A three-wheeled toy car of 70 g steers by pushing harder on one side at the back, so its front wheel must swivel freely and follow. The swivel is a headed steel pin, 1.5 mm in diameter with a knurled tip, that comes down through a 1.7 mm bore in the chassis. The bore's lower face, 3.6 mm across, is 13.4 mm above the ground, and the pin's tip reaches 2.45 mm below that face. The wheel is 10 mm in diameter, with a hub 3.9 mm wide and a 1.7 mm bore, and runs on an identical pin 7 mm long. This end of the car carries about 0.2 N, plus bumps from landings on hard, smooth floors. One per car comes to 100,000 a year.

The load is tiny, so low friction decides the material: acetal, which turns easily against the chassis and holds a pressed pin. It is one moulding with a boss, a crown plate and a fork.

The wheel's axle lies 4 mm behind the swivel, so the wheel trails by itself. The boss is bored to 1.46 mm and grips the swivel pin's knurl, so pin and castor turn together in the chassis. Its top narrows to 2.6 mm, which keeps the rubbing face small.

The fork is 4.2 mm wide inside at its tips and, with its draft, 0.11 mm clear of the hub on each side at the tightest place, and the 1 mm crown passes 0.6 mm over the wheel. The cheeks are 1.1 mm thick at their tips and 1.24 mm at the crown. One has a tight hole for the axle's knurl and the other a clear one, so the pin is pressed in from one side. A thin web ties the boss to the crown behind it, where the wheel's load bends the plate.

CAD program (build123d, mm):

```python
"""Castor. A trailing fork that swivels with its king pin."""

import math
from build123d import *

LIFT = 2                                           # all heights count from this far above the ground
WHEEL_D = 10
WHEEL_HUB = 3.9
WHEEL_PLAY = 0.2
AXLE_Z = WHEEL_D / 2 - LIFT
TRAIL = 4                                          # the wheel's axle lies this far behind the swivel, toward +y
PIN_D = 1.5
PIN_GRIP = 0.04
FORK_GAP = WHEEL_HUB + 0.3
CHEEK_T = 1.1
KING_D, KING_Z = 3.6, (11.4, 15.8)                 # the king pin's sleeve in the chassis: diameter, and heights of its ends
CROWN_Z = (8.6, 9.6)                               # the castor's plate over its wheel
WALL = 0.8


def lean(degrees):
    return math.tan(math.radians(degrees))


def outline(points, blends=None):
    """A closed outline whose corners are blended over the given lengths; 0 leaves a corner sharp."""
    points, edges = [Vector(p) for p in points], []
    blends = blends or [0] * len(points)
    ends = [[p + (q - p).normalized() * min(blend, 0.46 * (q - p).length) for q in (points[k - 1], points[(k + 1) % len(points)])]
            for k, (p, blend) in enumerate(zip(points, blends))]
    for k, (a, b) in enumerate(ends):
        if blends[k]:
            edges.append(Edge.make_bezier(a, points[k], b))
        edges.append(Edge.make_line(b, ends[(k + 1) % len(ends)][0]))
    return Wire(edges)


def across(points, x0=-80, x1=80, blends=None):
    """A side profile (y, z), drawn from x0 to x1."""
    return Solid.extrude(Face(outline([(x0, y, z) for y, z in points], blends)), (x1 - x0, 0, 0))


def block(x, y, z, draft=0.0):
    """A block between the pairs x and y, which narrows by draft from the first z to the second."""
    d = abs(z[1] - z[0]) * lean(draft)
    (x0, x1), (y0, y1) = sorted(x), sorted(y)
    if not draft:
        return Solid.make_box(x1 - x0, y1 - y0, abs(z[1] - z[0]), Plane((x0, y0, min(z))))
    ends = [outline([(x0 + e, y0 + e, h), (x1 - e, y0 + e, h), (x1 - e, y1 - e, h), (x0 + e, y1 - e, h)]) for e, h in ((0, z[0]), (d, z[1]))]
    return Solid.make_loft(ends, ruled=True)


def post(x, y, d, tip, root, draft=0.6):
    """A round boss or core pin of diameter d at its tip, which widens toward its root."""
    plane = Plane((x, y, tip), z_dir=(0, 0, root - tip))
    if not draft:
        return Solid.make_cylinder(d / 2, abs(root - tip), plane)
    return Solid.make_cone(d / 2, d / 2 + abs(root - tip) * lean(draft), abs(root - tip), plane)


def about(middle, size):
    return middle - size / 2, middle + size / 2


def fork(x, y, top, foot):
    """Two cheeks that hang from that height, on both sides of a wheel."""
    low = AXLE_Z - 2.5
    side = across([(y - foot / 2, top), (y - 1.9, low), (y + 1.9, low), (y + foot / 2, top)], blends=(0, 2, 2, 0))
    return [side & block((x + s * FORK_GAP / 2, x + s * (FORK_GAP / 2 + CHEEK_T)), about(y, 20), (low - 0.1, top + 0.1), -0.5) for s in (1, -1)]


def axle_hole(x, y):
    """Through a fork: clear in the cheek under the pin's head, and tight, with a lead-in, in the one that takes its knurl."""
    tight, clear, far = (PIN_D - PIN_GRIP) / 2, (PIN_D + WHEEL_PLAY) / 2, x - FORK_GAP / 2
    section = [(x - 5, 0), (x - 5, tight), (far - 0.2, tight), (far + 0.1, clear), (x + 5, clear), (x + 5, 0)]
    return Solid.revolve(Face(outline([(u, y, AXLE_Z + r) for u, r in section])), 360, Axis((0, y, AXLE_Z), (1, 0, 0)))


(low, high), top, half = CROWN_Z, KING_Z[0] - 0.05, FORK_GAP / 2 + CHEEK_T + 0.1
with BuildPart() as castor:
    with BuildSketch(Plane.XY.offset(low)):
        with Locations((0, TRAIL - 1.2)):
            RectangleRounded(2 * half, 9.4, 0.6)
    extrude(amount=high - low)
    add(fork(0, TRAIL, low + 0.1, 5.6))
    add([post(0, 0, KING_D - 0.4, top - 0.3, high - 0.1, 0), post(0, 0, PIN_D + 1.1, top, high, 0),
         across([(1, high - 0.1), (1, top - 0.5), (TRAIL + 2, high + 0.3), (TRAIL + 2, high - 0.1)], *about(0, WALL))])
    add([axle_hole(0, TRAIL), post(0, 0, PIN_D - PIN_GRIP, low - 1, top + 1, 0), post(0, 0, PIN_D - 0.1, top - 0.2, top + 0.1, 40)], mode=Mode.SUBTRACT)

result = castor.part
```
